Volume: 400 a year. Part: the wet housing of a small centrifugal pump for thermal oil, −25 to 200 °C, 3 bar at most, 15 L/min.

Datum is its gasket face, on the shaft's axis, counting toward the inlet. The cover brings a 103.9 mm spigot that enters 2 mm, a graphite gasket 113 x 104 x 1 mm, and six M6 bolts on a 120 mm circle that reach 12 mm past the face; the top one lies 15° from upright, toward the outlet. Cover and bolting flange are 135 mm in diameter.

The impeller is 92 mm in diameter, spans 5.2 to 14.2 mm and turns clockwise, seen from the inlet. Its neck runs in a bronze ring, 38 mm outside and 6 mm long, that you must seat from 18 to 24 mm.

Both pipes are 18 x 1.5 stainless, welded on: the inlet on the axis at 41 mm, the outlet upward, 41.5 mm to the left of the axis as seen from the inlet, 11 mm from the face, ending 85 mm up.

Hot oil, welded pipes and a hollow round shape with a side outlet point to an investment casting in 316. Machining is then left for what must seal or run true: gasket face, spigot register and ring seat are cut in one chucking, so the impeller's neck stays centred in its ring.

The chamber is 102 mm wide, which leaves 5 mm round the impeller. A plain round chamber is easier to cast and turn than a spiral, at some cost in efficiency. Its wall is 5 mm thick; 3 bar stress it by only 0.3 x 102 / (2 x 5) = 3 MPa.

The flange is 12.5 mm thick, so the M6 bolts find 12 mm of thread. The pressure pulls each with about 500 N.

The outlet leaves tangentially. Its bore is drilled to 13 mm, which fits between the chamber's front and back and gives 1.9 m/s at 15 L/min; the pipe's 15 mm would cut into the front wall. Inlet and outlet end as plain 18 mm tails for butt welds. With a 13 mm bore to its end, the outlet's tail would be 2.5 mm thick against the pipe's 1.5 mm, which leaves a 1 mm step inside the weld. Its last 10 mm are therefore bored out to the pipe's 15 mm.

The model, in build123d:

```python
"""Pump casing. A concentric casing with an axial inlet and a tangential outlet, both butt-weld ends for tube 18.
The gasket face lies at z = 90. z (UP in the code) runs toward the inlet; the outlet, which points upward in the pump, runs along +y (REAR)."""

import math
from build123d import *

def bolt_circle(d, count, start=0):
    turns = [math.radians(start + 360 * k / count) for k in range(count)]
    return [(d / 2 * math.cos(a), d / 2 * math.sin(a)) for a in turns]


LEAD_IN = 0.5  # chamfer of turned pieces
PUMP_Y = 99
PUMP_D = 135
PUMP_BOLTS = bolt_circle(120, 6, 45)
EYE_D = 28
VOLUTE_AT = 90
VOLUTE_D = 104
REGISTER_L = 3
WEAR_RING_AT = 108
WEAR_RING_D = 38
WEAR_RING_L = 6
OUTLET_X, OUTLET_AT, OUTLET_H, OUTLET_BORE, NOSE_D, CAST_R = -41.5, 101, 85, 13, 30, 1.5
OUTLET_END_L = 10  # bored out to the pipe's bore, for the butt weld
CASING_FLANGE_AT = OUTLET_AT + CAST_R
PIPE_D = 18
PIPE_WALL = 1.5
FITTING = 25
PIPE_BORE = PIPE_D - 2 * PIPE_WALL
STACK_Y = 255  # with FITTING and PUMP_Y, sets only where the inlet ends
INLET_AT = STACK_Y - FITTING - PUMP_Y
UP = (0, 0, 1)
DOWN = (0, 0, -1)
RIGHT = (1, 0, 0)
REAR = (0, 1, 0)
LOW = (Align.CENTER, Align.CENTER, Align.MIN)


def facing(at, way, x=None):
    """A place whose z points along way; y is up unless x is given."""
    return Plane(at, x_dir=x or (RIGHT if way in (UP, DOWN) else Vector(UP).cross(Vector(way))), z_dir=way).location


def turn(*points, mode=Mode.ADD):
    """Revolves the outline (radius, z) about z."""
    revolve(Face(Wire.make_polygon([(r, 0, z) for r, z in points])), Axis.Z, mode=mode)


def rims(piece, *circles):
    """The edges of a turned piece at these (radius, z)."""
    return [edge for edge in piece.edges().filter_by(GeomType.CIRCLE) if any(math.dist((edge.radius, edge.arc_center.Z), circle) < 0.001 for circle in circles)]


def rod(d, at, way, length, mode=Mode.ADD):
    with Locations(facing(at, way)):
        Cylinder(d / 2, length, align=LOW, mode=mode)


def drill(d, spots, way, depth):
    with Locations(*[facing(at, way) for at in spots]):
        Cylinder(d / 2, depth, align=LOW, mode=Mode.SUBTRACT)


def holes(d, spots):
    """Through holes along z."""
    with Locations(*spots):
        Hole(d / 2)


rim, register, seat, pipe = PUMP_D / 2, VOLUTE_D / 2, WEAR_RING_D / 2, PIPE_D / 2
room, wall, step, front, floor = register - 1, register + 4, VOLUTE_AT + REGISTER_L, WEAR_RING_AT + 4, WEAR_RING_AT + WEAR_RING_L
flange, nose = [(rim, CASING_FLANGE_AT), (wall, CASING_FLANGE_AT)], [(23, front), (22, floor + 3), (NOSE_D / 2, floor + 3), (pipe, floor + 9)]
with BuildPart() as passage:
    turn((0, VOLUTE_AT), (register, VOLUTE_AT), (register, step), (room, step), (room, WEAR_RING_AT), (seat, WEAR_RING_AT), (seat, floor), (EYE_D / 2, floor),
         (PIPE_BORE / 2, floor + 6), (PIPE_BORE / 2, INLET_AT), (0, INLET_AT))
    fillet(rims(passage, (room, WEAR_RING_AT)), CAST_R)
with BuildPart() as casing:
    turn((0, VOLUTE_AT), (rim, VOLUTE_AT), *flange, (wall, front), *nose, (pipe, INLET_AT), (0, INLET_AT))
    fillet(rims(casing, *flange, (wall, front), *nose), CAST_R)
    rod(PIPE_D, (OUTLET_X, 0, OUTLET_AT), REAR, OUTLET_H)
    fillet(casing.edges(Select.NEW), 0.8)
    add(passage.part, mode=Mode.SUBTRACT)
    chamfer(rims(casing, (register, VOLUTE_AT), (seat, WEAR_RING_AT)), LEAD_IN)
    drill(OUTLET_BORE, [(OUTLET_X, 0, OUTLET_AT)], REAR, OUTLET_H)
    drill(PIPE_BORE, [(OUTLET_X, OUTLET_H - OUTLET_END_L, OUTLET_AT)], REAR, OUTLET_END_L)
    holes(6, PUMP_BOLTS)

result = casing.part
```
